On a turning glue tool, a small stepper stands beside the spindle and drives it by belt. One part has to hold that motor and press down the spindle's upper bearing. 200 a year.

Datum: spindle axis, z 0 at the spindle housing's top; +y toward the mounting wall.
- Housing top: 42 mm wide; M3 threads at x ±16, y 18 and 28.
- Bearing: outer ring 37 mm, flush with z 0. Two spacers of equal length, one between the outer rings and one between the inner, part it from the lower bearing, whose outer ring stands on a lip of the housing. A wave washer, 36.6 outside and 32 inside, gives 56 N at 1 mm height.
- A 28.4 mm sleeve turns through the middle.
- Motor hangs below, nominally at x −48.3: 42 mm square, pilot 22, M3 on a 31 square. It must slide 4 mm inward to take the belt.
- Above: a 42 mm belt wheel on the spindle from z 5.
- Belt guard: M3 at x ±9, y 28.
- Mounting wall at y 34.
- Belt pull: 58 N peak.

Height decides the thickness. The belt wheel turns from z 5, so the plate is 4 mm thick and leaves 1 mm. For the same reason its fixing screws are countersunk.

A recess 37.2 mm across and 1 mm deep in the underside holds the wave washer at its working height. The plate thus holds the bearing's outer ring down with 56 N as it is screwed down, with no adjustment. This is no preload: the outer spacer carries the force down to the housing's lip, past the balls, and the bearings keep their own play. The 34 mm bore inside it clears the turning sleeve by 2.8 mm all round.

The motor sits in slots 5 mm longer than its pilot and screws: 4 mm inward for fitting the belt and 1 mm outward for tension. The outline follows the housing and runs out over the motor; its rear edge stays 1 mm off the wall.

I mill it from 6061-T6 plate. Recess and countersinks lie on opposite faces, so it takes two set-ups.

The part in build123d (millimetres):

```python
"""R motor plate. Holds the upper bearing down through a wave washer, and the motor beside it, in slots that tension the belt."""

from build123d import *

CLEAR = {3: 3.4, 4: 4.5, 5: 5.5, 6: 6.6, 8: 9}
COUNTERSINK = 2.24  # head of ISO 10642, in diameters
R_OUT = 34
R_HOUSING_D = 42
R_LIP_D = 34
WAVE_WASHER = (32, 36.6, 1)
WAVE_SEAT = 37.2
R_TOP_SCREWS = [(x, y) for x in (-16, 16) for y in (18, 28)]
R_PLATE_T, R_CENTRES = 4, 48.3  # for a 180 belt
R_SLOT, R_SLOT_IN = 5, 4  # the motor slides 4 toward the spindle to take the belt over its flange
R_MOTOR_W = 42
R_MOTOR_HOLES = 31
R_MOTOR_PILOT = 22
GUARD_SCREWS = [(-9, 28), (9, 28)]
UP = (0, 0, 1)
DOWN = (0, 0, -1)
RIGHT = (1, 0, 0)
REAR = (0, 1, 0)
HANGING = (Align.CENTER, Align.CENTER, Align.MAX)
CUT = Mode.SUBTRACT


def seats(points, out):
    """A place at each point, with its z along out."""
    return [Plane(p, x_dir=REAR if abs(out[0]) > 0.9 else RIGHT, z_dir=out).location for p in points]


def level(points, z):
    return [(x, y, z) for x, y in points]


def drill(points, out, d, depth, mouth=0):
    """Plain holes, with a 90 degree mouth of that diameter."""
    with Locations(*seats(points, out)):
        Cylinder(d / 2, depth, align=HANGING, mode=CUT)
        if mouth:
            Cone(0, mouth / 2, mouth / 2, align=HANGING, mode=CUT)


def countersink(points, out, m, depth):
    drill(points, out, CLEAR[m], depth, COUNTERSINK * m)


def outline(corners):
    """A face through corners (u, v), or (u, v, radius) where they are rounded."""
    face = Face(Wire.make_polygon([c[:2] for c in corners]))
    for corner in corners:
        if len(corner) > 2:
            face = face.fillet_2d(corner[2], [face.vertices().sort_by_distance(corner[:2])[0]])
    return face if face.normal_at().Z > 0 else -face


R_PLATE_END = -R_CENTRES - R_MOTOR_W / 2 - 1


def r_plate_outline(grown=0):
    """Round the spindle and out over the motor; its back edge stays clear of the mounting wall."""
    r, left, back = R_HOUSING_D / 2 + grown, R_PLATE_END - grown, R_OUT - 1
    return outline([(left, -r, 4 + grown), (r, -r, r), (r, back), (-r, back), (-r, r, 5 - grown), (left, r, 4 + grown)])


with BuildPart() as plate:
    with BuildSketch():
        add(r_plate_outline())
        Circle(R_LIP_D / 2, mode=CUT)
        with Locations((R_SLOT_IN - R_SLOT / 2 - R_CENTRES, 0)):
            SlotCenterToCenter(R_SLOT, R_MOTOR_PILOT + 0.2, mode=CUT)
            with GridLocations(R_MOTOR_HOLES, R_MOTOR_HOLES, 2, 2):
                SlotCenterToCenter(R_SLOT, CLEAR[3], mode=CUT)
    extrude(amount=R_PLATE_T)
    drill([(0, 0, 0)], DOWN, WAVE_SEAT, WAVE_WASHER[2])
    countersink(level(R_TOP_SCREWS, R_PLATE_T), UP, 3, R_PLATE_T)
    drill(level(GUARD_SCREWS, R_PLATE_T), UP, 3, R_PLATE_T)

result = plate.part
```
